- The blade shears one staple off a strip and pushes it out of an air stapler's nose. All heights are from the nose end, with the blade at rest.
- Staples: 12.8 mm crown, wire 1.25 mm along the strip and 0.5 mm high; the crown's top is at 32.6.
- Guide channel: 13.1 x 1.3 mm, open at the nose end.
- Piston: lower face at 95.5, with a slot 1.3 mm wide and 11 mm deep, and a 3 mm cross pin 6.5 mm above that face. It travels 35.5 mm down.
- A soft stop seals round the blade; its upper face is at 60.
- At the bottom of the stroke the blade must finish level with the nose end.
- Push of 220 N at 7 bar, with impact, once a second.
- Yearly need: 1,500, plus spares.

The length is settled by the ends: the slot's end is at 106.5 and the tip must rest at 35.5, so the blade is 71 mm long. That leaves 2.9 mm above the staple at rest.

It is 12.6 mm wide, 0.25 mm clear on each side of the channel. It is 1.2 mm thick, just under the 1.25 mm wire, so it takes one staple. The steel is O1 tool steel, laser cut, hardened, then ground on both faces, because the tip shears wire at every shot.

The pin pulls the blade back, and catches it when the piston meets the soft stop. Its hole is 3.4 mm for a 3 mm pin, 66.5 mm from the tip, so the blow goes through the blade's top edge against the slot's end. The top corners are rounded by 2 mm.

Under the steady push stress is low, 220 N on 15.1 mm² or 15 MPa. Over the 35.5 mm between piston and stop it would buckle only at about 2.9 kN. The impact is not in these sums, so fire a first blade, also without staples, and look for cracks at the pin hole before the rest are made.

CAD program (CadQuery, mm):

```python
"""Driver blade, drawn with its tip at z = 0. NOSE_Z, SEAT_Z, PISTON_Z and BLADE_Z count from 35 mm below the nose end."""

import cadquery as cq

NOSE_Z = 35
SEAT_Z = 89
STOP_T = 6
STROKE = 35.5
BLADE_W = 12.6
BLADE_T = 1.2
SLOT_L = 11
PISTON_Z = SEAT_Z + STOP_T + STROKE
BLADE_Z, PIN_H = NOSE_Z + STROKE, 6.5

top = PISTON_Z + SLOT_L - BLADE_Z

blade = (
    cq.Workplane("YZ")
    .rect(BLADE_W, top, centered=(True, False))
    .moveTo(0, PISTON_Z + PIN_H - BLADE_Z)
    .circle(3.4 / 2)  # wide of the pin, so that the piston drives on the blade's end
    .extrude(BLADE_T / 2, both=True)
    .edges("|X")
    .edges(">Z")
    .fillet(2)
)

result = blade
```
